On top of an ROV's port shell a rail lies under the carrying handle and holds a fixing point for light tools at the front. The shell's lug is flat on top, reaches from 34 to 52 mm to port of the vehicle's middle, and is 132 mm long. The handle's two M4 screws pass through the rail into the lug, 43 mm from the middle and 52 mm ahead of and behind the lug's centre. The tool point is an M6 stud, 62 mm from the middle and 9.5 mm below the lug's top. It faces forward, with a 10 mm nut behind it that must clear the lug. It carries 5 N, 15 mm ahead of its seat. The rail meets salt water and knocks. We build 600 vehicles a year.

Two flat screw seats and a face at right angles make this a sheet part: 2 mm 5052, which stands salt water, cut by laser, bent and painted black.

The handle's screws clamp the rail flat on the lug, so the lifting load goes straight into the shell. The rail is 20 mm wide along its middle. At the front it widens to 71 mm from the vehicle's middle, because the M6 nut has to sit outboard of the lug, which ends at 52 mm.

There the sheet turns down in a flap with a 6.6 mm hole, its corners rounded about the stud. The flap stands 2 mm ahead of the lug's end. With 5 N acting 19 mm ahead of the bend, the 37 mm wide bend sees about 4 MPa. A second flap, 9 mm deep, turns down at the rear. Both bends have a 2 mm inside radius.

The model, in CadQuery:

```python
"""Port top rail."""

import math
import cadquery as cq

RIM_X = 34  # the inboard end of lug and rail
LUG_X = 52
LUG_Y = 66
RAIL_X = 43
RAIL_SCREW_Y = 52
SHEET, BEND_R = 2, 2
RAIL_W, RAIL_WING_X, RAIL_TAIL_X, RAIL_FLAP = 20, 71, 58, 9
FITTING_X = 62
FITTING_DROP = 9.5
CLEAR = {2.5: 2.9, 3: 3.4, 4: 4.5, 5: 5.5, 6: 6.6, 8: 8.5}


def outline(plane, *corners):
    """Flat sheet on a plane through corners (x, y) or (x, y, corner radius)."""
    body = cq.Workplane(plane).polyline([c[:2] for c in corners]).close().extrude(SHEET)
    for corner in corners:
        if len(corner) > 2:
            middle = plane.toWorldCoords((corner[0], corner[1], SHEET / 2)).toTuple()
            body = body.edges(cq.selectors.NearestToPointSelector(middle)).fillet(corner[2])
    return body


def ahead(y):
    """The XZ plane at y; it extrudes toward the nose."""
    return cq.Plane.named("XZ", origin=(0, y, 0))


x0, x1, flap_y = RIM_X, RIM_X + RAIL_W, LUG_Y + BEND_R
lobe = FITTING_DROP + RAIL_WING_X - FITTING_X
outer_r = BEND_R + SHEET
outer_mid, inner_mid = outer_r * math.sqrt(0.5), BEND_R * math.sqrt(0.5)

plate = outline(
    cq.Plane.named("XY"),
    (x0, -LUG_Y), (RAIL_WING_X, -LUG_Y), (RAIL_WING_X, 5 - LUG_Y, 3), (x1, 21 - LUG_Y, 8), (x1, LUG_Y - 14, 8),
    (RAIL_TAIL_X, LUG_Y - 5, 3), (RAIL_TAIL_X, LUG_Y), (x0, LUG_Y),
)
front_bend = (
    cq.Workplane("YZ", origin=(x0, 0, 0))
    .moveTo(-LUG_Y, SHEET)
    .threePointArc((-LUG_Y - outer_mid, outer_mid - BEND_R), (-flap_y - SHEET, -BEND_R))
    .lineTo(-flap_y, -BEND_R)
    .threePointArc((-LUG_Y - inner_mid, inner_mid - BEND_R), (-LUG_Y, 0))
    .close()
    .extrude(RAIL_WING_X - x0)
)
tail_flap = (
    cq.Workplane("YZ", origin=(x0, 0, 0))
    .moveTo(LUG_Y, SHEET)
    .threePointArc((LUG_Y + outer_mid, outer_mid - BEND_R), (flap_y + SHEET, -BEND_R))
    .lineTo(flap_y + SHEET, -RAIL_FLAP)
    .lineTo(flap_y, -RAIL_FLAP)
    .lineTo(flap_y, -BEND_R)
    .threePointArc((LUG_Y + inner_mid, inner_mid - BEND_R), (LUG_Y, 0))
    .close()
    .extrude(RAIL_TAIL_X - x0)
)
front_flap = outline(
    ahead(-flap_y),
    (x0, -BEND_R), (x0, -RAIL_FLAP, 2), (LUG_X - 3, -RAIL_FLAP, 3), (FITTING_X - 5, -lobe, 6),
    (RAIL_WING_X, -lobe, 8), (RAIL_WING_X, -BEND_R),
)
screw_holes = (
    cq.Workplane("XY")
    .pushPoints([(RAIL_X, -RAIL_SCREW_Y), (RAIL_X, RAIL_SCREW_Y)])
    .circle(CLEAR[4] / 2)
    .extrude(SHEET)
)
fitting_hole = (
    cq.Workplane(ahead(-flap_y))
    .center(FITTING_X, -FITTING_DROP)
    .circle(CLEAR[6] / 2)
    .extrude(SHEET)
)

rail = plate.union(front_bend).union(tail_flap).union(front_flap).cut(screw_holes).cut(fitting_hole)

result = rail
```
